Air trapped in a water pump has to be let out through a small fitting, which then holds 10 bar. It screws into a G1/8 hole with 9 mm of thread, in a flat boss 21 mm wide, and may stand 15 mm above the boss. The closing screw has an M5 x 0.5 thread and a 3.2 mm needle with a 90° cone, which seals on a 2 mm circle. Above that circle, its thread runs from 4.4 to 9.4 mm, and its head, 6.6 mm across, from 10.5 to 13.5. A 5 mm square key turns the head. The air should leave sideways, away from the fitter's hand. Make 20,000 a year.

Brass, C360, resists the water and cuts fast, so I turn the body from 12.7 mm hexagon bar and nickel-plate it. The hexagon, 7.5 mm high, is left for the spanner, and the G1/8 stem below it is 7 mm long with a relief under the hexagon, so it seats on the boss.

A 2 mm bore brings the air up to a sharp edge, 1.5 mm below the boss's face, on which the screw's cone closes. Above it the bore is 4.5 mm, which leaves 0.65 mm round the needle, and a 1.5 mm hole leads out through one flat.

The M5 thread is 5.8 mm long and covers all of the screw's. On top, a cup 10.2 mm wide and 4 deep shields the head and leaves room for the key. Its floor lies 1 mm below the head, so the cone always seats first. The body stands 12 mm high.

The part in OpenSCAD (millimetres):

```openscad
// Vent body.

$fn = 96;

VENT_AF = 12.7;
VENT_HEX_H = 7.5;
VENT_H = 12;
VENT_COLLAR_D = 12;
VENT_CUP_D = 10.2;
VENT_CUP_Z = 8;
VENT_THREAD = 9.73;
VENT_THREAD_L = 7;
BLEED_THREAD = 5;
BLEED_BORE = 4.5;
BLEED_SEAT_D = 2;
BLEED_SEAT_Z = -1.5;
BLEED_HOLE_Z = 1.4;

VENT_NECK_D = VENT_THREAD - 1.3;
VENT_NECK_L = 1.5;
BLEED_THREAD_END = 2.2;
BLEED_HOLE_D = 1.5;
VENT_STEM = [
    [VENT_NECK_D / 2, -VENT_THREAD_L],
    [VENT_THREAD / 2, 0.65 - VENT_THREAD_L],
    [VENT_THREAD / 2, -VENT_NECK_L],
    [VENT_NECK_D / 2, -VENT_NECK_L],
    [VENT_NECK_D / 2, 0]
];
VENT_COLLAR = [
    [VENT_COLLAR_D / 2 + 2, VENT_HEX_H - 1],
    [VENT_COLLAR_D / 2, VENT_HEX_H],
    [VENT_COLLAR_D / 2, VENT_H - 0.2],
    [VENT_COLLAR_D / 2 - 0.2, VENT_H]
];

seat_rise = (BLEED_BORE - BLEED_SEAT_D) / 2 / tan(59);
eps = 0.01;

// Half a section through the axis, with corners [r, z].
module section(corners) {
    polygon(corners);
}

module blank() {
    rotate_extrude()
        section(concat(
            [[0, -VENT_THREAD_L]],
            VENT_STEM,
            [[VENT_COLLAR[0][0], 0]],
            VENT_COLLAR,
            [[0, VENT_H]]
        ));
}

module hexagon() {
    cylinder(d = VENT_AF / cos(30), h = 2 * (VENT_H + eps), center = true, $fn = 6);
}

module bore() {
    rotate_extrude()
        section([
            [0, VENT_H + eps],
            [VENT_CUP_D / 2, VENT_H + eps],
            [VENT_CUP_D / 2, VENT_CUP_Z],
            [BLEED_THREAD / 2, VENT_CUP_Z],
            [BLEED_THREAD / 2, BLEED_THREAD_END],
            [BLEED_BORE / 2, BLEED_THREAD_END],
            [BLEED_BORE / 2, BLEED_SEAT_Z + seat_rise],
            [BLEED_SEAT_D / 2, BLEED_SEAT_Z],
            [BLEED_SEAT_D / 2, -VENT_THREAD_L - eps],
            [0, -VENT_THREAD_L - eps]
        ]);
}

module bleed_hole() {
    translate([0, 0, BLEED_HOLE_Z])
        rotate([90, 0, 0])
            cylinder(d = BLEED_HOLE_D, h = VENT_AF / 2 + eps);
}

module body() {
    difference() {
        intersection() {
            blank();
            hexagon();
        }
        bore();
        bleed_hole();
    }
}

body();
```
